An encoder lead, 5 mm across, passes through an aluminium wall inside our servo motor. It already has an 11 x 6 mm plug on its end, so the opening is a round-ended slot of 16 x 8 mm. Once the plug is through, the lead must be held in the middle, away from the metal edges.

On the encoder's side the slot has a round-ended pocket, 19 x 11 mm and 5 mm deep, on the same centre. Along its long side toward the motor's shaft the wall's face is 1.5 mm lower, so the pocket is only 3.5 mm deep there. Your part goes in there, and nothing may stand above the pocket, because the encoder's spring mount moves close by. Both sides of the wall are inside the sealed motor, so it needn't be watertight. It can reach 100 °C. The lead doesn't move in use. One a motor, 800 a year, fitted by hand without tools.

The plug can't pass through a 5 mm hole, so the grommet has to open sideways. A 3 mm slit runs from the hole to the long edge. The 5 mm lead is pressed through it, and the soft lips then keep it in the hole. The slit stays partly open, which is acceptable with no water on either side.

Silicone stretches easily for fitting and stands 100 °C without hardening. The part is flat, so it is cut from 3 mm sheet with a steel-rule die, which is cheap at 800 a year.

Its outline is 19.4 x 11.4 mm, 0.4 mm over the pocket each way, so it grips without glue. It rests on the 1.5 mm ledge round the slot, and its top lies 2 mm below the pocket's edge, or 0.5 mm on the side toward the shaft.

The part in CadQuery (millimetres):

```python
"""Cable grommet. Slit to its hole, it goes on the encoder lead once the plug is through the slot."""

import cadquery as cq

CABLE_D = 5
GROMMET_SEAT = (19, 11)
GROMMET_T = 3
GROMMET_SLIT = 3
GROMMET_GRIP = 0.4

slit = (
    cq.Workplane("XY")
    .center(0, -GROMMET_SEAT[1] / 2)
    .rect(GROMMET_SLIT, GROMMET_SEAT[1])
    .extrude(GROMMET_T)
)

grommet = (
    cq.Workplane("XY")
    .slot2D(*(size + GROMMET_GRIP for size in GROMMET_SEAT))
    .circle(CABLE_D / 2)
    .extrude(GROMMET_T)
    .cut(slit)
)

result = grommet
```
